Hall staff take this cover off a reception robot to change its ticket paper. Visitors see it at close range, so it must look smooth and be easy to colour.

Datum: the middle of a steel plate behind it; x to the right as seen from the front, y up, z forward.

- It fills an opening in the body, about 283 wide and 320 high with round corners. The body's surface lies near z 30.
- Four posts, 14 mm wide, carry it at (±60, -118), (-60, 30) and (60, 116). They end at z 33.
- The printer's chute, 74 x 6 mm, ends at (-50, 119), z 35.
- Loudspeakers, 60 mm wide, play through it at (0, -98) and (0, -28).
- A 234 mm trim belt is glued across it at y 64.
- A visitor may lean on it with 80 N.
- 100 a year.

For a hundred painted covers a year, a vacuum-forming tool is a modest outlay and an injection mould is not. I form the panel from ABS with a 2.2 mm wall, then rout its openings and paint it.

It is a shallow dish, about 30 mm deep. The raised sides stiffen the thin sheet and hide the edge inside the body, with a gap of about 1.5 mm all round. They draw in by roughly 3 degrees, so the panel leaves its tool, and then round over into a flat crown. All four posts lie on that flat, and so does nearly all of the ticket slot.

The slot is 76 x 8 mm, which leaves 1 mm round the chute. Sound passes through 85 holes of 4.5 mm in staggered rows, which cover both loudspeakers. The holes are too small for fingers, and the sheet between them stays continuous enough to bear a leaning hand.

The part in CadQuery (millimetres):

```python
"""Belly panel. Its origin lies in the plane of its rim, 5 in front of the brief's datum: z here is 5 less than in the brief."""

import cadquery as cq

BELLY_WALL = 2.2
BELLY_OUTLINE = [(0, -160), (70, -158), (116, -153), (139, -140), (141, -100), (140, 0), (135, 100), (133, 140), (128, 158), (100, 158), (0, 158)]
BELLY_ROWS = [(-3, 0, 0, 0), (6, 0.4, 0.4, 0.4), (14, 0.9, 0.9, 0.9), (22, 2, 1.5, 1.5), (27.5, 9, 7, 7), (29.8, 30, 16, 17), (30.2, 52, 26, 26)]
GRILLE = [((i + j % 2 / 2 - 3) * 13, j * 11 - 128) for j in range(13) for i in range(7 - j % 2)]
GRILLE_D = 4.5
TICKET_SLOT = (76, 8)
TICKET_AT = (-50, 119)


def spline(rows, t):
    """The row at t (0 to 1) on the cubic B-spline that the rows control."""
    n = len(rows) - 3
    k = min(max(int(t * n), 0), n - 1)
    knots = [0, 0, 0, *range(n + 1), n, n, n]
    d = list(rows[k:k + 4])
    for level in (1, 2, 3):
        for j in range(3, level - 1, -1):
            a = (t * n - knots[j + k]) / (knots[j + k + 4 - level] - knots[j + k])
            d[j] = [(1 - a) * p + a * q for p, q in zip(d[j - 1], d[j])]
    return d[3]


def loop(points, u):
    """The point at u (0 to 1) on the closed B-spline that the points control."""
    k, f = divmod(u * len(points), 1)
    weights = ((1 - f) ** 3, 3 * f ** 3 - 6 * f * f + 4, -3 * f ** 3 + 3 * f * f + 3 * f + 1, f ** 3)
    return [sum(w * points[(int(k) + i - 1) % len(points)][c] for i, w in enumerate(weights)) / 6 for c in (0, 1)]


def both_sides(half):
    """A whole outline from its right half, which begins and ends on the middle line."""
    return half + [(-x, y) for x, y in half[-2:0:-1]]


def on_skin(point, u, t, inset=0.0):
    """The place on a skin, or inset under it."""
    step = 1e-4
    normal = (point(u + step, t) - point(u - step, t)).cross(point(u, t + step) - point(u, t - step)).normalized()
    return point(u, t) - normal * inset


def loft_skin(point, inset, around, along):
    """The solid inside a skin that rises along z, lofted through its rings."""
    rings = []
    for i in range(along + 1):
        ring = [on_skin(point, k / around, i / along, inset) for k in range(around)]
        if i in (0, along):
            level = sum(p.z for p in ring) / len(ring)
            ring = [cq.Vector(p.x, p.y, level) for p in ring]
        curve = cq.Edge.makeSpline(ring, periodic=True, parameters=list(range(around + 1)))
        rings.append(cq.Wire.assembleEdges([curve]))
    return cq.Solid.makeLoft(rings)


def dish_point(outline, rows):
    points = both_sides(outline)
    wide, low, top = max(x for x, _ in outline), outline[0][1], outline[-1][1]

    def point(u, t):
        height, side, above, below = spline(rows, t)
        x, y = loop(points, u)
        return cq.Vector(x * (1 - side / wide), low + below + (y - low) * (1 - (above + below) / (top - low)), height)
    return point


def dish(outline, rows, inset=0.0):
    """A dished cover as a solid: it starts a little under its rim, which belongs on z = 0, and its flat crown lies at the last row."""
    return cq.Workplane(obj=loft_skin(dish_point(outline, rows), inset, 3 * len(both_sides(outline)), 30))


def dished_cover(outline, rows, wall):
    below_rim = cq.Workplane("XY").rect(400, 400).extrude(-10)
    return dish(outline, rows).cut(below_rim).cut(dish(outline, rows, wall))


def make_belly_panel():
    return (
        dished_cover(BELLY_OUTLINE, BELLY_ROWS, BELLY_WALL)
        .pushPoints(GRILLE)
        .circle(GRILLE_D / 2)
        .cutBlind(40)
        .pushPoints([TICKET_AT])
        .slot2D(*TICKET_SLOT)
        .cutBlind(40)
    )


result = make_belly_panel()
```
